Six M14 cap screws fasten a robot's cast aluminium arm to its shoulder reducer, in two rows of three. Please find a way to stop their heads from sinking into the casting. We build 600 robots a year.

Datum is the shoulder axis, on a flat face 124 mm across. The rows stand 38.5 mm to either side of it, with screws at 0 and ±27 mm along the row. Heads are 21 mm across, and clearance holes in the arm 15.5 mm. A grease plug 14 mm across sits between the rows, 39 mm off the axis, and must stay accessible. Each screw is tightened to 60 kN. The casting yields at about 200 MPa. The heads are in view and see workshop air.

Directly under a head, 60 kN rest on a ring from 15.5 to 21 mm, 158 mm²: 380 MPa, nearly twice what the aluminium bears. One steel strip under all three heads of a row spreads the load over about 1,370 mm², or 180,000/1,370 = 131 MPa.

The strip is 26 mm wide with round ends, 80 mm long overall, and 4 mm thick. At that thickness a head's pressure, spreading at 45°, reaches the full width. The ends stay 2 mm inside the edge of the machined face, and the inner edge runs 25.5 mm from the axis, clear of the plug.

It is a flat outline with three 15.5 mm holes, so S355 plate is laser-cut and needs no further machining. Blackening suits a part that is pressed between faces, where thick paint would creep and lose preload. Both rows take the same piece, either way round.

The model, in build123d:

```python
"""J2 bolt strip. The origin is the middle of its underside, 38.5 mm from the shoulder axis; x runs along the row of screws, z toward their heads."""

import math
from collections import namedtuple
from build123d import *

DRAFT = math.tan(math.radians(1.2))
GLAND_LEAD, GLAND_CONE = 1.5, 30  # length and degrees of the cone that leads an O-ring into its bore
PITCH = {3: 0.5, 4: 0.7, 5: 0.8, 6: 1, 8: 1.25, 10: 1.5, 12: 1.75, 14: 2}
CLEAR = {3: 3.4, 4: 4.5, 5: 5.5, 6: 6.6, 8: 9, 10: 11, 14: 15.5}
HEAD = {3: (5.5, 2.5), 4: (7, 3), 5: (8.5, 4), 6: (10, 5), 8: (13, 6), 10: (16, 8), 12: (18, 10), 14: (21, 12)}  # ISO 4762: head, key


def polar(radius, degrees, about=(0, 0)):
    return about[0] + radius * math.cos(math.radians(degrees)), about[1] + radius * math.sin(math.radians(degrees))


def ring(circle, count, start=0, about=(0, 0)):
    return tuple(polar(circle / 2, start + 360 * k / count, about) for k in range(count))


def grid(us, vs):
    return tuple((u, v) for u in us for v in vs)


def outward(side):
    """A side is "+X", "-Y" and so on, or a Plane."""
    return side.z_dir if isinstance(side, Plane) else Vector(*(int(side[0] + "1") * (axis == side[1]) for axis in "XYZ"))


def point(side, level, spot=(0, 0)):
    """level is the coordinate along the side's axis, spot the other two in their order."""
    if isinstance(side, Plane):
        return side.from_local_coords((*spot, level))
    k = "XYZ".index(side[-1])
    return Vector(*spot[:k], level, *spot[k:])


def seat(side, level, spot=(0, 0), toward=None):
    """The place of a part whose z looks to that side, and whose x looks toward the given way."""
    across = toward or (side.x_dir if isinstance(side, Plane) else (0, 1, 0) if side[1] == "X" else (1, 0, 0))
    return Plane(point(side, level, spot), x_dir=across, z_dir=outward(side)).location


def seats(side, level, spots, at=Pos()):
    return [at * seat(side, level, spot) for spot in spots]


def prism(side, start, end, outline):
    return Solid.extrude(Face(Wire.make_polygon([point(side, start, p) for p in outline])), point(side, end) - point(side, start))


def span(u0, u1, v0, v1):
    return (u0, v0), (u1, v0), (u1, v1), (u0, v1)


def rounded(side, level, outline, radius):
    face = Face(Wire.make_polygon([point(side, level, p) for p in outline]))
    return face.fillet_2d(radius, face.vertices()).outer_wire()


def block(side, root, top, u0, u1, v0, v1, radius, lean=DRAFT):
    """A cast pad with round corners, of that size at its root."""
    less = lean * abs(top - root)
    return Solid.make_loft([rounded(side, root, span(u0, u1, v0, v1), radius), rounded(side, top, span(u0 + less, u1 - less, v0 + less, v1 - less), radius)], True)


def slot(side, start, end, d, ends):
    a, b = (point(side, start, spot) for spot in ends)
    way = point(side, end) - point(side, start)
    with BuildSketch(Plane((a + b) / 2, x_dir=b - a, z_dir=way)) as outline:
        SlotCenterToCenter((b - a).length, d)
    return Solid.extrude(outline.sketch.face(), way)


def spun(profile):
    """A body of revolution about z, through points (radius, z)."""
    return Solid.revolve(Face(Wire.make_polygon([(r, 0, z) for r, z in profile])), 360, Axis.Z)


LEAD_IN, RUN_OUT = 0.5, 3


def pitch_of(cut):
    return cut.pitch or PITCH[cut.d]


def removed(cut):
    """What one feature takes away."""
    if cut.kind == "face":
        return [prism(cut.side, cut.mouth, cut.floor, cut.spots)]
    if cut.kind == "flank":
        (x0, z0), _, (x1, z1), _ = cut.spots
        return [block("X", x0, x1, *sorted((cut.mouth, cut.floor)), z0, z1, RUN_OUT, 0)]
    if cut.kind == "groove":
        return [spun(span(cut.d / 2, cut.d, cut.mouth, cut.floor))]
    if cut.kind == "mark":
        return [slot(cut.side, cut.mouth, cut.floor, cut.d, cut.spots)]
    r, depth = cut.d / 2, abs(cut.mouth - cut.floor)
    wall = [(r, 0), (r, -depth)]
    if cut.kind == "seat":
        wall = [(r + LEAD_IN, 0), (r, -LEAD_IN), (r, -depth)]
    if cut.kind == "gland":
        wall = [(r + GLAND_LEAD * math.tan(math.radians(GLAND_CONE)), 0), (r, -GLAND_LEAD), (r, -depth)]
    if cut.kind == "sink":
        wall = [(2 * r, 0), (r, -r), (r, -depth)]
    if cut.kind == "pin":
        wall += [(r - 0.1, -depth), (r - 0.1, -depth - 1)]
    if cut.kind == "tap":
        wall += [(r - pitch_of(cut) / 2, -depth), (r - pitch_of(cut) / 2, -depth - 2 * pitch_of(cut))]
    tool = spun([(0, 0), *wall, (0, wall[-1][1])])
    return [place * tool for place in seats(cut.side, cut.mouth, cut.spots)]


def machine(cuts):
    """Cuts the features into the part that is being built."""
    for kinds in (("face", "flank"), ("bore", "gland", "groove"), ("seat",), ("mark", "sink", "ream", "pin", "tap", "thread"), ("drill",)):
        tools = [tool for cut in cuts if cut.kind in kinds for tool in removed(cut)]
        if tools:
            add(tools, mode=Mode.SUBTRACT)


Cycloid = namedtuple("Cycloid", "flange thick bolts screw spigot below above output face rows arm_screw sleeve stem crank opening")
RV40 = Cycloid(190, 24, ring(175, 16, 11.25), 8, 160, 22, 39, 135, 52, grid((-38.5, 38.5), (-27, 0, 27)), 14, 35, 26, 39, 24)
BOLT_STRIP = 4


def pierce(spots, d):
    add([Face(Wire.make_circle(d / 2, Plane((*spot, 0)))) for spot in spots], mode=Mode.SUBTRACT)


def bolt_strip_blank(unit):
    """It spreads the load of three screw heads on the aluminium."""
    holes, width = [(z, 0) for x, z in unit.rows if x > 0], HEAD[unit.arm_screw][0] + 5
    with BuildSketch() as blank:
        SlotCenterToCenter(2 * holes[-1][0], width)
        pierce(holes, CLEAR[unit.arm_screw])
    return blank.sketch


blank = bolt_strip_blank(RV40)
thickness = BOLT_STRIP
cuts = ()

with BuildPart() as part:
    extrude(blank, amount=thickness, dir=(0, 0, 1))
    machine(cuts)

result = part.part
```
